This is the outer half of a toy robot's right thigh, which swings 12 degrees either way on the hip. Measure from the hip axis at the thigh's seam. A 7.4 mm square shank comes from the body and ends 1.5 mm past the seam, with a hole for a 2.3 mm screw in its end. The boot's 5.8 mm peg enters from outside, 50 mm down; the boot leaves 13.9 mm from the seam there. A link 4 mm thick, centred 1 mm outside the seam, joins body and boot 12 mm behind hip and knee, and moves in and out of the thigh's back there. Its 5 mm shaft at the hip ends 3 mm outside the seam. The boot motor's two 0.9 mm wires run down inside the thigh and leave at the seam, 2.2 mm forward, 57 mm down. The inner half's 2.3 mm screws come through sockets, 4.35 mm wide and 0.9 mm deep, 8.5 mm forward, 13 mm down, and 9 mm forward, 35 mm down. A trim frame, 3.1 mm high, has 2 mm pegs 9.3 mm forward and 7.7 mm back, 23 mm down. A child may pull the foot with 20 N. 100,000 a year.

The thigh must be closed round the link, so it is a half shell in moulded ABS with 1.5 mm walls, parted at the seam.

A square boss takes the last 1.5 mm of the shank, and a screw from outside clamps the thigh on it through a 1.5 mm floor. The square carries the swing, so the screw only holds.

The knee's side wall lies 13.7 mm from the seam, 0.2 mm inside the boot, with a 6.05 mm bore for the peg. The link keeps the boot from turning, but only 12 mm behind the knee. A 20 N pull forward at the sole, 89 mm below the knee, puts 20 x 89 / 12 = 148 N on the link and about as much on the knee. If half of that comes on this side, 74 / (5.8 x 1.5) = 8.5 MPa bears on the wall, about a fifth of the 40 MPa at which ABS yields. Slots in the back reach 3.3 mm from the seam and leave the link 0.3 mm.

Two posts with spigots take the inner half's screws, so only the hip screw shows outside. Two 2.15 mm holes receive the frame's pegs. Inside the frame a field rises 2.3 mm, 0.8 mm below its rim, and has three slanted slots.

The model, in build123d:

```python
"""Thigh outer right. The hip axis is Z, and the seam lies at Z = 0. X runs backward, Y up, and the outside is toward -Z.
It is drawn as the left thigh and then mirrored."""

import math
from bisect import bisect
from functools import cache
from itertools import accumulate
from typing import NamedTuple
from build123d import *

class Skin(NamedTuple):
    """A sculpted body, parted at Z = 0. rows: (place, from, to, height above, height below). shapes: the corners of the
    section above and below, as shares of width and height. start, end: (depth, in from, in to, down) rounds that end."""

    rows: tuple
    shapes: tuple
    start: tuple
    end: tuple
    blend: float = 0
    along: str = "Y"


def tan(angle):
    return math.tan(math.radians(angle))


WALL = 1.5
SKIN_DRAFT, END_DRAFT, RIB_DRAFT, SHUT_OFF = 2, 1.2, 0.75, 3
DEEP = 32  # further from the parting than any wall
PEG_HOLE = 2.15
FACETED = ((0, 0.66), (0.17, 1), (0.83, 1), (1, 0.66))
PILOT_D, PILOT_DRAFT, CLEAR_D, WELL_D = 1.95, 0.55, 2.5, 4.8
POST_D = 4.8
SPIGOT_D = 4.2
SPIGOT = 0.8
THIGH_LONG = 50
THIGH_X = 29
LINK_X = 30
LINK_THICK = 4
THIGH = Skin(((-52.5, -16.8, 5.5, 13.3, 14.4), (-46, -17.3, 6, 13.4, 14.4), (-41, -17.5, 10.3, 13.3, 14.7), (-35, -17.5, 14, 12.9, 16), (-27, -17.3, 15, 11.8, 16.2), (-20.5, -16.8, 15.3, 10.8, 11.3), (-8, -15.3, 15.3, 8.6, 11.1), (8.3, -13.5, 14, 6.4, 11)),
             (FACETED, FACETED), (1.2, 1, 1, 1), (7.5, 8, 8, 1.2), 1)
THIGH_PLATE = ((-44, 0), (-36.5, -8), (-3, -6.5), (-3, 4), (-43, 8.5))  # Y and Z of the raised plate in front
THIGH_SCREWS = ((-8.5, -13), (-9, -35))
KNEE_ROLL = ((6.7, 6.7, 6.5), (-10.4, 6.7, 6), (-10.4, -5.5, 6), (-4, -9.6, 3), (6.7, -5.6, 5.5))
KNEE_HALF = (13.7, 14.8)
KNEE_PEG = 5.8
PANEL = ((-6.6, 6.2, 4.6), (-10.3, -8, 20), (-11, -35, 6), (-4, -41, 6), (8, -38, 6), (10, -10, 20), (6.6, 6.2, 4.6))
PANEL_RIM = 2.8
PANEL_FIELD = 2.3
PANEL_PEGS = ((-9.3, -23), (7.7, -23))
PANEL_SLOTS = (-23.5, -27.5, -31.5)
SHANK = 7.4
SHANK_END = 30.5
SHANK_BOSS = 5


def eased(rows, column, place):
    """The value of a column at a place, on a smooth curve through the rows that never overshoots them."""
    xs, ys = [r[0] for r in rows], [r[column] for r in rows]
    rates = [(d - c) / (b - a) for a, b, c, d in zip(xs, xs[1:], ys, ys[1:])]
    slopes = [rates[0], *(2 * p * q / (p + q) if p * q > 0 else 0 for p, q in zip(rates, rates[1:])), rates[-1]]
    if not xs[0] < place < xs[-1]:
        k = 0 if place <= xs[0] else -1
        return ys[k] + slopes[k] * (place - xs[k])
    k = bisect(xs, place) - 1
    h = xs[k + 1] - xs[k]
    t = (place - xs[k]) / h
    return (1 + 2 * t) * (1 - t) ** 2 * ys[k] + t * (1 - t) ** 2 * h * slopes[k] + t * t * (3 - 2 * t) * ys[k + 1] + t * t * (t - 1) * h * slopes[k + 1]


def stations(skin, side, inset):
    """(place, from, to, height) of the sections of a skin that is set in by inset: close together where it bends."""
    first, last, tip = skin.rows[0][0] + inset, skin.rows[-1][0] - inset, math.radians(20)
    ends = [[max(v - inset, 0.45 * v) if v > 0.5 else v for v in end] for end in (skin.start, skin.end)]
    fine = []
    for k in range(601):
        place = first + (last - first) * (1 - math.cos(math.pi * k / 600)) / 2
        row = [place]
        for i, (column, way) in enumerate(((1, 1), (2, -1), (3 if side > 0 else 4, -1))):
            slope = (eased(skin.rows, column, place + 1.5) - eased(skin.rows, column, place - 1.5)) / 3
            cut = inset * math.hypot(1, slope)
            for end, run in zip(ends, (place - first, last - place)):
                if run < end[0]:
                    cut += end[i + 1] * (1 - math.sqrt(1 - (math.cos(tip) * (1 - run / end[0])) ** 2)) / (1 - math.sin(tip))
            row.append(eased(skin.rows, column, place) + way * cut)
        fine.append(row)
    steps = [math.hypot(b[0] - a[0], max(abs(v - u) for u, v in zip(a[1:], b[1:]))) for a, b in zip(fine, fine[1:])]
    ways = [[math.atan2(v - u, b[0] - a[0]) for u, v in zip(a[1:], b[1:])] for a, b in zip(fine, fine[1:])]
    bends = [0, *(max(abs(v - u) for u, v in zip(a, b)) for a, b in zip(ways, ways[1:]))]
    run = [0, *accumulate(step + 11 * bend for step, bend in zip(steps, bends))]
    count = min(max(round(run[-1] / 3.5), 12), 36)
    return [fine[min(bisect(run, run[-1] * k / count - 1e-9), 600)] for k in range(count + 1)]


@cache
def body(skin, side, inset=0):
    """The half of a skin on that side of the parting, drafted all round. It runs on a little past the parting."""
    rows, past, sections = stations(skin, side, inset), 1.5 + inset / 4, []
    for place, a, b, high in rows:
        shares = ((0, -past / high), *skin.shapes[side < 0], (1, -past / high))
        corners = [Vector(a + u * (b - a) + (1 - 2 * u) * w * high * tan(SKIN_DRAFT), w * high) for u, w in shares]
        poles = [corners[0]]
        for p, q in zip(corners, corners[1:]):
            if skin.blend:
                near = 0.33 * math.tanh(2 * skin.blend / (q - p).length / 0.33)
                poles += [p + (q - p) * near, q + (p - q) * near]
            poles.append(q)
        lean = tan(END_DRAFT) * (1 - 2 * (place - rows[0][0]) / (rows[-1][0] - rows[0][0])) ** 3
        points = [(p.X, place + lean * p.Y, side * p.Y) if skin.along == "Y" else (place + lean * p.Y, p.X, side * p.Y) for p in poles]
        knots = [0, 0, *range(len(points) - 1), len(points) - 2, len(points) - 2]
        sections.append(Wire([Edge.make_bspline(points, knots, 2), Edge.make_line(points[-1], points[0])]))
    return Solid.make_loft(sections)


def height(skin, side, at, inset=0):
    """How far from the parting the skin stands over a point."""
    return max(side * point.Z for point, _ in body(skin, side, inset).find_intersection_points(Axis((*at, 0), (0, 0, 1))))


def outline(points, z=0, grow=0, radius=0):
    """A closed wire through corners (x, y) or (x, y, radius), grown all round by grow."""
    turn = math.copysign(1, sum(p[0] * q[1] - q[0] * p[1] for p, q in zip(points, (*points[1:], points[0]))))
    marks = []
    for before, here, after in zip((points[-1], *points), points, (*points[1:], points[0])):
        corner = Vector(here[0], here[1], z)
        u, v = (corner - Vector(before[0], before[1], z)).normalized(), (Vector(after[0], after[1], z) - corner).normalized()
        bend = math.atan2(u.cross(v).Z, u.dot(v))
        out = Vector(u.Y + v.Y, -u.X - v.X).normalized() * turn
        corner += out * (grow / math.cos(bend / 2))
        r, convex = here[2] if len(here) > 2 else radius, math.copysign(1, bend * turn)
        if r:
            r = max(r + grow * convex, 0.15)
            leg = r * abs(math.tan(bend / 2))
            marks.append((corner - u * leg, corner - out * (convex * r * (1 / math.cos(bend / 2) - 1)), corner + v * leg))
        else:
            marks.append((corner,))
    edges = []
    for mark, following in zip(marks, marks[1:] + marks[:1]):
        edges += [Edge.make_three_point_arc(*mark)] if len(mark) > 1 else []
        edges.append(Edge.make_line(mark[-1], following[0]))
    return Wire(edges)


def tiers(points, levels, radius=0):
    """An outline lofted through levels (z, grow)."""
    return Solid.make_loft([outline(points, z, grow, radius) for z, grow in levels], ruled=True)


def prism(points, z0, z1, taper=0, grow=0, radius=0):
    """An outline at z0, drawn out to z1; it grows that way by taper degrees."""
    if taper:
        return tiers(points, ((z0, grow), (z1, grow + abs(z1 - z0) * tan(taper))), radius)
    return Solid.extrude(Face(outline(points, z0, grow, radius)), (0, 0, z1 - z0))


def block(x0, x1, y0, y1, z0, z1, taper=0, grow=0, radius=0):
    return prism(((x0, y0), (x1, y0), (x1, y1), (x0, y1)), z0, z1, taper, grow, radius)


def turned(profile, at=Plane.XY, angle=360):
    """A profile (radius, z) revolved about a plane's z axis."""
    return at * Solid.revolve(Face(Wire.make_polygon([(r, 0, z) for r, z in profile])), angle, Axis.Z)


def post(at, z0, z1, d, taper=0):
    """A round post, d across at z0; it grows toward z1 by taper degrees."""
    return turned(((0, z0), (d / 2, z0), (d / 2 + abs(z1 - z0) * tan(taper), z1), (0, z1)), Plane((*at, 0)))


def moved(points, by):
    return tuple((p[0] + by[0], p[1] + by[1], *p[2:]) for p in points)


def rib(x0, x1, y0, y1, side, tip=-0.5):
    """A drafted rib that stands on the wall and ends at tip, measured from the parting."""
    return block(x0, x1, y0, y1, side * tip, side * DEEP, RIB_DRAFT)


def peg_holes(skin, side, places):
    return [post(at, side * (height(skin, side, at) - 4.5), side * DEEP, PEG_HOLE) for at in places]


def flutes(places, at, half, rise, wide=1.2):
    """Outlines of slanted slots, one over the other."""
    return [((at - half, y + rise - wide / 2), (at + half, y - rise - wide / 2), (at + half, y - rise + wide / 2), (at - half, y + rise + wide / 2)) for y in places]


def hollow(rooms, ribs, side):
    """Takes the room out of the shell in hand, leaves its ribs and bosses standing, and trims it at the parting."""
    room = rooms[0].fuse(*rooms[1:]) if rooms[1:] else rooms[0]
    add(room.cut(*ribs) if ribs else room, mode=Mode.SUBTRACT, clean=False)
    add(block(-300, 300, -300, 300, 0, -side * DEEP), mode=Mode.SUBTRACT, clean=False)


def posts(places, side, tip=-0.5, d=POST_D):
    return [post(at, side * tip, side * DEEP, d, RIB_DRAFT) for at in places]


def spigots(places, side, reach=0):
    """The posts' ends, which pass the parting by reach and go on into the sockets of the other half."""
    tip = -side * (reach + SPIGOT)
    return [turned(((0, side * 0.3), (SPIGOT_D / 2, side * 0.3), (SPIGOT_D / 2, tip + side * 0.2), (SPIGOT_D / 2 - 0.2, tip), (0, tip)), Plane((*at, 0))) for at in places]


def pilot(at, mouth, floor):
    """A cored hole for a tapping screw."""
    return post(at, mouth, floor, PILOT_D, -PILOT_DRAFT)


def pilots(skin, places, side, tip=-1, most=18):
    """Pilots that run down to the level of the wall."""
    return [pilot(at, side * tip, side * min(height(skin, side, at, WALL) - 0.8, tip + most)) for at in places]


def thigh_bodies(side, inset=0):
    """The thigh, the roll of the knee, and on the outer half the raised field that the panel frames."""
    roll = prism(moved(KNEE_ROLL, (0, -THIGH_LONG)), -side * (0.5 + inset), side * (KNEE_HALF[side < 0] - inset), -RIB_DRAFT, -inset)
    field = [body(THIGH, 1, inset - PANEL_FIELD) & prism(PANEL, 2, 20, -1, 0.05 - PANEL_RIM - inset)] if side > 0 else []
    return [body(THIGH, side, inset), roll, *field]


def thigh_openings(side, grow=0):
    """Slots for the link behind the hip and the knee, and the wires' way out below."""
    top = side * (LINK_THICK / 2 + side * (LINK_X - THIGH_X) + 0.3 + grow)
    slots = [block(*span, top, -side, SHUT_OFF, grow) for span in ((7, 20, -11, 10), (3.6, 20, -THIGH_LONG - 9, -33))]
    return [*slots, block(-5, 0.5, -THIGH_LONG - 12, -THIGH_LONG - 5, -side, side * (3 + grow), -RIB_DRAFT, grow)]


def thigh_body(side):
    add(thigh_bodies(side), clean=False)
    add(body(THIGH, side, -1.1) & (Plane.YZ * prism(THIGH_PLATE, -DEEP, -12)), clean=False)


def knee_bore(side):
    return post((0, -THIGH_LONG), side * 8, side * DEEP, KNEE_PEG + 0.25)


def shank_boss(side):
    return rib(-SHANK_BOSS, SHANK_BOSS, -SHANK_BOSS, SHANK_BOSS, side)


def shank_socket(z0, z1, taper, grow=0):
    return block(-SHANK / 2, SHANK / 2, -SHANK / 2, SHANK / 2, z0, z1, taper, grow, 0.5)


def make_thigh_outer_left():
    end = SHANK_END - THIGH_X
    with BuildPart() as part:
        thigh_body(1)
        hollow(thigh_bodies(1, WALL), [*posts(THIGH_SCREWS, 1), shank_boss(1)], 1)
        add(spigots(THIGH_SCREWS, 1), clean=False)
        add([*thigh_openings(1), *pilots(THIGH, THIGH_SCREWS, 1), knee_bore(1), *peg_holes(THIGH, 1, PANEL_PEGS), shank_socket(end, -1, 1)], mode=Mode.SUBTRACT, clean=False)
        add([post((0, 0), 0, DEEP, CLEAR_D), post((0, 0), end + WALL, DEEP, WELL_D, RIB_DRAFT), *(prism(points, 6, DEEP) for points in flutes(PANEL_SLOTS, -0.6, 3.6, 1.9, 1.5))], mode=Mode.SUBTRACT, clean=False)
    return part.part


piece = make_thigh_outer_left()
about = Plane.XY

with BuildPart() as part:
    add(piece, clean=False)
    mirror(about=about, mode=Mode.REPLACE)

result = part.part
```
